- Seat for a customer's tool plate, on each side of a carriage. It gets scratched by tool changes and must be renewable without disturbing the rollers.
- Datum: carriage centreline x = 0, mid-length z = 0, heights from the carriage's side seat.
- Seat: x = 26 to 53, 126 mm long.
- The web beside it rises 3.5 mm, and the tool plate must not touch it.
- Roller studs end 3.2 mm up, at x = 37.5, z = 0 and ±40. Their nuts need a 16 mm opening for the socket.
- M5 threads for the tool: x = 45, z = ±20 and ±52.
- M3 threads for the strip: x = 33, z = ±20.
- Load: 400 N pressing on a pair, plus the tool screws' clamping.
- 1200 a year, used indoors.

A flat part with nine holes calls for sheet, so I cut it by laser from 6061-T6 and only countersink two holes afterwards.

The thickness follows from the neighbours. At 4 mm the strip stands 0.5 mm above the web and 0.8 mm above the stud ends, so a tool plate rests on the two strips alone. A 3 mm strip would leave the plate on the web.

Two countersunk M3 screws hold it flush. The 16 mm openings let it lift off over the nuts, which stay tight. The tool's M5 screws pass through 5.5 mm holes into the carriage, so the strip is only squeezed and carries no thread. The narrowest metal, beside the large openings, is about 3.4 mm. That is enough for a part in compression.

The model, in CadQuery:

```python
"""Face strip. The carriage's seat lies at y = -33, and heights above it run toward -y."""

import cadquery as cq

CLEARANCE = {3: 3.4, 4: 4.5, 5: 5.5, 6: 6.6, 8: 9}
SUNK_HEAD_D = 6.72
ROD_X = 22.5
CARRIAGE_W = 106
CARRIAGE_L = 126
CARRIAGE_FACE = -37
STRIP_W, STRIP_T = 27, 4
WEB_W = CARRIAGE_W - 2 * STRIP_W
ROLLER_REACH = 15
ROLLER_X = ROD_X + ROLLER_REACH
ROLLER_ZS = (-40, 0, 40)
NUT_WELL_D = 16
PAYLOAD_X = 45
PAYLOAD_ZS = (-52, -20, 20, 52)
STRIP_SCREW_X, STRIP_SCREW_ZS = 33, (-20, 20)


strip = (
    cq.Workplane("XY")
    .box(STRIP_W, STRIP_T, CARRIAGE_L, centered=(False, False, True))
    .translate((WEB_W / 2, CARRIAGE_FACE, 0))
    .copyWorkplane(cq.Workplane("XZ", origin=(0, CARRIAGE_FACE, 0)))
    .pushPoints([(ROLLER_X, z) for z in ROLLER_ZS])
    .hole(NUT_WELL_D)
    .pushPoints([(PAYLOAD_X, z) for z in PAYLOAD_ZS])
    .hole(CLEARANCE[5])
    .pushPoints([(STRIP_SCREW_X, z) for z in STRIP_SCREW_ZS])
    .cskHole(CLEARANCE[3], SUNK_HEAD_D, 90)
)

result = strip
```
